- Closes one side of a robot finger's end joint, and keeps the pivot pin and the joint in place sideways.
- Datum: the joint's outer face, 7.2 mm from the finger's middle. In it sits a bush, 3 mm bore and 4.5 mm outside, flush with the face. The ear round it is 10 mm across and rises up to 0.12 mm toward its centre.
- The 3 mm pin stands 1.8 mm out of that face. It turns with the fingertip, through 80°, while bush and ear stand still.
- The finger's cover leaves a round recess of 10.8 mm. Nothing may stand more than 1.9 mm out.
- Side load: 25 N along the pin.
- It shows, and it gets wet and handled.
- 40,000 a year.

Since the pin turns and the ear does not, the cap is pressed on the pin and may rub only on the bush. A low boss, 4.4 mm across, does that with 0.03 mm of play. The rest of the cap stands 0.25 mm off the datum face, clear of the ear.

The disc is 10 mm across, like the ear, and leaves 0.4 mm all round in the cover's recess. Its top is at 1.8 mm, level with the end of the pin, which shows in the middle. The edge is bevelled by 0.4 mm, as hands and cloth pass over it.

At 40,000 a year such a small disc suits metal injection moulding, in 17-4PH, which stands the water and takes a polish. Two ring grooves, 0.3 mm deep, come free with the mould. A moulded bore would be too loose for a press fit, so it is drilled and reamed 0.02 mm under the pin's size.

The part in build123d (millimetres):

```python
"""Small cap."""

import math
from collections import namedtuple
from build123d import *

LEAD_IN = 0.3  # chamfer at the mouth of every reamed bore
PRESS = 0.02
PITCH = {1.6: 0.35, 2: 0.4, 2.5: 0.45, 3: 0.5, 4: 0.7}  # ISO 261 coarse threads
TENDON = 1
Bearing = namedtuple("Bearing", "bore outside width")
DIP_BEARING = Bearing(3, 4.5, 3)
DIP_BARREL = 10
CAP_HIGH, CAP_BOSS, RING_WIDE, RING_DEEP = 1.8, 0.25, 0.7, 0.3
FLARE = 2.5  # radius over which a tendon leaves its hole, in its own diameters
MOUTH = (FLARE * TENDON, 16)  # the radius at a drilled hole, and the angle through which it turns


def tan(degrees):
    return math.tan(math.radians(degrees))


def polar(r, degrees):
    return r * math.cos(math.radians(degrees)), r * math.sin(math.radians(degrees))


def spot(frame, *point):
    """A point of a piece, in the frame in which the piece is placed."""
    return tuple((frame * Pos(*point)).position)


def way(frame, *direction):
    return tuple(Vector(spot(frame, *direction)) - frame.position)


def spun(profile, frame=Location()):
    """A profile of (radius, height) revolved about the frame's Z."""
    with BuildPart() as body:
        with BuildSketch(Plane(frame * Rot(X=90))) as section:
            Polygon(*profile, align=None)
        revolve(section.sketch, Axis(frame.position, way(frame, 0, 0, 1)))
    return body.part


Bore = namedtuple("Bore", "at along d depth how sink", defaults=[0])


def bore_size(bore):
    return bore.d - PRESS if bore.how in ("core", "ream", "blind") else bore.d


def guide_tool(bore):
    """Both mouths are rounded, so that the tendon bends over no edge."""
    (radius, turn), frame = MOUTH, Location(Plane(bore.at, z_dir=bore.along)) * Rot(Z=40)
    near = [(bore.d / 2 + radius - c, polar(radius, turn)[1] - s) for c, s in (polar(radius, t) for t in (turn, turn / 2, 0))]
    far, rim = [(r, bore.depth - z) for r, z in near[::-1]], near[0][0]
    with BuildPart() as hole:
        with BuildSketch(Plane(frame * Rot(X=90))) as section:
            with BuildLine():
                Polyline(far[-1], (rim, bore.depth + 0.3), (0, bore.depth + 0.3), (0, -0.3), (rim, -0.3), near[0])
                ThreePointArc(*near)
                Line(near[-1], far[0])
                ThreePointArc(*far)
            make_face()
        revolve(section.sketch, Axis(bore.at, bore.along))
    return hole.part


def bore_tool(bore):
    if bore.how == "guide":
        return guide_tool(bore)
    r, deep = bore_size(bore) / 2, bore.depth
    mouth = [(0, -0.3), (r, -0.3)]
    if bore.how in ("core", "ream", "blind", "dowel"):
        mouth = [(0, -0.2), (r + LEAD_IN + 0.2, -0.2), (r, LEAD_IN)]
    if bore.sink:
        mouth = [(0, -0.3), (bore.sink / 2 + 0.3, -0.3), (r, bore.sink / 2 - r)]
    end = [(r, deep + 0.2), (0, deep + 0.2)]
    if bore.how == "core":
        end = [(r, deep - LEAD_IN), (r + LEAD_IN + 0.2, deep + 0.2), (0, deep + 0.2)]
    if bore.how == "blind":
        end = [(r, deep), (0, deep + r / tan(59))]
    if bore.how == "tap":
        core, floor = r - PITCH[bore.d] / 2, deep + 2 * PITCH[bore.d]
        end = [(r, deep), (core, deep), (core, floor), (0, floor + core / tan(59))]
    return spun(mouth + end, Location(Plane(bore.at, z_dir=bore.along)) * Rot(Z=40))


def axial(frame, start, end, d, how):
    return Bore(spot(frame, 0, 0, start), way(frame, 0, 0, math.copysign(1, end - start)), d, abs(end - start), how)


def bored(blank, bores):
    with BuildPart() as piece:
        add(blank)
        for bore in bores:
            add(bore_tool(bore), mode=Mode.SUBTRACT)
    return piece.part


def pivot_cap(d, bore):
    """A ringed cap; its boss bears on the bush, and the pin's end shows in its middle."""
    r, top = d / 2, CAP_HIGH
    rings = [p for at in (r - 1.2, bore / 2 + 0.95) for p in ((at + RING_WIDE / 2, top), (at + 0.1, top - RING_DEEP), (at - 0.1, top - RING_DEEP), (at - RING_WIDE / 2, top))]
    with BuildPart() as cap:
        add(spun([(0, 0.03), (bore / 2 + 0.7, 0.03), (bore / 2 + 0.8, CAP_BOSS), (r, CAP_BOSS), (r - 0.03, top - 0.4), (r - 0.4, top), *rings, (0, top)]))
    return cap.part, [axial(Location(), 0, top, bore, "ream")]


result = bored(*pivot_cap(DIP_BARREL, DIP_BEARING.bore))
```
